- Closes the top of a round glass weighing chamber against draught, and holds a glass disc through which the pan can be seen.
- Chamber: a glass tube, 92 mm outside and 82 mm inside, open at the top. Datum: its top edge.
- Window: a glass disc 84 mm across and 3 mm thick, bonded in.
- A sleeve, 81 mm outside and 77 mm inside, turns in the tube. Its top lies 6 mm below the datum and must stay free.
- Above the datum there are 36 mm of room.
- The lid is taken off by hand for cleaning, without a tool, and can't be allowed to slide sideways.
- It carries nothing but the window. Twelve are needed a year.

Gravity can hold this lid, so it is a plain ring that sits in the tube. All its faces are round, and at 12 a year it is turned from aluminium bar and anodised.

A spigot 81.4 mm across enters the tube with 0.3 mm free all round: enough to lift off easily, too little to slide. It reaches 4 mm down and leaves 2 mm to the turning sleeve.

The flange lies on the tube's edge. At 94 mm it stands 1 mm beyond the glass, which gives the fingers an edge, and it is 6 mm high.

The window sits in a recess 84.4 mm across and 3 mm deep, so it ends flush and its edge is protected. The 72 mm bore leaves a ledge about 6 mm wide under the glass for the adhesive.

The model, in CadQuery:

```python
"""Chamber lid. A ring that sits in the glass tube and takes a glass disc."""

import cadquery as cq

SHUTTER_OD = 81
CHAMBER_OD = 92
LID_BORE = 72
LID_SEAT = 84.4
CHAMBER_ID = SHUTTER_OD + 1


def turned(*points):
    """Revolves the outline through (radius, z) points about Z."""
    return cq.Workplane("XZ").polyline(points).close().revolve(360, (0, 0), (0, 1))


spigot = CHAMBER_ID / 2 - 0.3
lid = turned(
    (LID_BORE / 2, -4),
    (spigot, -4),
    (spigot, 0),
    (CHAMBER_OD / 2 + 1, 0),
    (CHAMBER_OD / 2 + 1, 6),
    (LID_SEAT / 2, 6),
    (LID_SEAT / 2, 3),
    (LID_BORE / 2, 3),
)

result = lid
```
